In a contactor, the magnet's armature has to pull a plastic carrier along with it. Design the piece that joins them. It is pushed in from one side by hand, without a tool, and must then stay in for the contactor's life.

Sizes are in mm from the middle of the armature, a steel stack 24 wide. A slot 6.2 x 1.2 runs right through it. On each side stands a cheek of the carrier, from 12.15 to 15.15, with a slot 5.2 x 1.2 in line with the first. The 1.2 lies along the direction of pull.

Beyond the cheeks there is 12 of free length on each side, but only 11 across the slot's width, between guide ribs.

The contact springs load the joint with about 30 N. If the carrier strikes the interlock, the blow is estimated at up to 160 N. The magnet runs warm and the air is dry. 40,000 a year are needed.

A flat strip that snaps in place needs no tool and no second part. It is blanked from hard stainless spring strip, 1 thick, which leaves 0.2 of play in the slots.

- **Head:** 8 wide, it can't enter the 5.2 slot and stops the key at the first cheek.
- **Barbs:** 6 across, they spring open behind the far cheek. Head and barbs are 30.6 apart over cheeks that span 30.3.
- **Slit 1.6 wide and 24 long:** it makes two prongs 1.7 wide. Each must give 0.4 to pass a cheek. Over a free length of about 20 the stress is 3 x 190,000 x 1.7 x 0.4 / (2 x 20²) = 485 MPa, which hard 301 takes without a set.
- **Tapered tip:** 4.4 wide, it finds the 5.2 slot and squeezes the prongs as it enters.
- **Blow:** each cheek takes half of 160 N. At the slit end that is 80 / (3.4 x 1) = 24 MPa in shear. Bending across the thickness counts for more: from the armature's side to the middle of the cheek is 1.65, so the stress is 80 x 1.65 / (3.4 x 1² / 6) = 233 MPa, which hard 301 also takes without a set.

The part in CadQuery (millimetres):

```python
"""Armature key. A headed strip whose slit end springs open behind the far cheek."""

import cadquery as cq

PLAY = 0.3
STACK = 24
KEY_W = 5
KEY_T = 1
KEY_BARB = 0.5
KEY_SLIT = (24, 1.6)
CHEEK = 3
KEY_GRIP = STACK / 2 + CHEEK + PLAY  # from its middle to the head and to the barbs

w, tip_x = KEY_W / 2, -KEY_GRIP - 3
side = [(KEY_GRIP, w), (-KEY_GRIP, w), (-KEY_GRIP, w + KEY_BARB), (tip_x, w - PLAY)]

strip = cq.Workplane("XY").polyline(side + [(x, -y) for x, y in side[::-1]]).close().extrude(KEY_T)
slit = cq.Workplane("XY", origin=(tip_x, 0, 0)).slot2D(2 * KEY_SLIT[0], KEY_SLIT[1]).extrude(KEY_T)
head = (
    cq.Workplane("XY", origin=(KEY_GRIP + 1, 0, 0))
    .rect(2, KEY_W + 3)
    .extrude(KEY_T)
    .edges("|Z")
    .fillet(0.5)
)

result = strip.cut(slit).union(head)
```
